Each wheel of a small mower sits on a stub axle. One design must serve front and rear, 12,000 a year. Positions are from the mower's middle, outward.

- Bearings, 12 mm bore: 109 to 117 and 125 to 133.
- Lip seal for an 18 mm shaft: 134.5 to 140.5.
- Wheel hub, glass-filled nylon: 144.5 to 154.5, bore 18.3 mm with two flats 14.3 mm apart, narrowing to 18.1 and 14.1 mm at 154.5. An M10 screw pulls the wheel on and reaches in to 144.
- Belt pulley: 96 to 109. Rear axles only: a gear, 88 to 96. Both have bores of 11.95 mm with flats 10.15 mm apart, and are held by a clip for an 8 mm groove, 1 mm thick.
- Nothing may reach further in than 84.
- Torque 4 N m at peak; 253 N on the tyre at 150.5 in a bump.
- Mud, water and fertiliser outside the seal.

Turned stainless 303 suits an axle that meets mud at one end and cuts freely in a lathe at this number.

The outer end is an 18 mm head. Its shoulder at 133 rests on the outer bearing, its surface carries the seal, and two milled flats drive the wheel. At 4 N m they press on the nylon with about 20 MPa. The head also leaves metal round an M10 thread 13 mm deep.

Inside, the 12 mm journal sees 253 x 21.5 N mm in a bump, or 32 MPa. Past the bearings it steps down to 11.8 mm, so the bearings slide on without scraping, and has flats 10 mm apart for pulley and gear.

Two clip grooves let one axle do both jobs: the outer holds a pulley alone, the inner holds pulley and gear. On a rear axle the torque crosses the spare groove, 8 mm across, at 40 MPa.

The part in CadQuery (millimetres):

```python
"""Axle."""

import math
import cadquery as cq

BOTH = (1, -1)
HOUSING_FROM = 109
BEARING_WIDTH = 8
OUTER_BEARING = 125
AXLE_D, AXLE_HEAD_D, AXLE_HEAD_FLATS, AXLE_END, AXLE_FLATS_FROM = 12, 18, 14, 154.5, 144
AXLE_DRIVE_D, AXLE_DRIVE_FLATS, AXLE_INNER_END, AXLE_CLIP_D, AXLE_CLIP = 11.8, 10, 85, 8, 1.05
PULLEY_LENGTH = 13
GEAR_WIDTH = 8
GEAR_X = HOUSING_FROM - PULLEY_LENGTH - GEAR_WIDTH


def tan(degrees):
    return math.tan(math.radians(degrees))


def turned(profile):
    """Revolves an outline of (radius, z) about Z."""
    return cq.Workplane("XZ").polyline(profile).close().revolve(360, (0, 0), (0, 1))


AXLE_FLATS_TO = HOUSING_FROM + 0.2
AXLE_CLIPS = (GEAR_X - AXLE_CLIP - 0.2, GEAR_X + GEAR_WIDTH - AXLE_CLIP - 0.2)


def axle_outline():
    """(radius, z) from the wheel's end inward."""
    head, journal, drive, groove = AXLE_HEAD_D / 2, AXLE_D / 2, AXLE_DRIVE_D / 2, AXLE_CLIP_D / 2
    shoulder = OUTER_BEARING + BEARING_WIDTH
    grooves = [p for z in AXLE_CLIPS[::-1] for p in ((drive, z + AXLE_CLIP), (groove, z + AXLE_CLIP), (groove, z), (drive, z))]
    return [(head - 0.8, AXLE_END), (head, AXLE_END - 0.8), (head, shoulder + 1), (head - 1, shoulder), (journal, shoulder), (journal, AXLE_FLATS_TO + 0.4), (drive, AXLE_FLATS_TO),
            *grooves, (drive, AXLE_INNER_END + 0.6), (drive - 0.6, AXLE_INNER_END)]


AXLE_TAP, AXLE_DRILL = 13, 16.5  # M10

axle = turned([(5, AXLE_END), *axle_outline(), (0, AXLE_INNER_END), (0, AXLE_END - AXLE_DRILL - 4.25 / tan(70)), (4.25, AXLE_END - AXLE_DRILL), (4.25, AXLE_END - AXLE_TAP), (5, AXLE_END - AXLE_TAP)])
for flats, z0, z1 in ((AXLE_HEAD_FLATS, AXLE_FLATS_FROM, AXLE_END), (AXLE_DRIVE_FLATS, AXLE_INNER_END, AXLE_FLATS_TO)):
    axle = axle.cut(
        cq.Workplane("XY", origin=(0, 0, z0))
        .pushPoints([(0, s * (flats / 2 + 5)) for s in BOTH])
        .rect(30, 10)
        .extrude(z1 - z0)
    )

result = axle
```
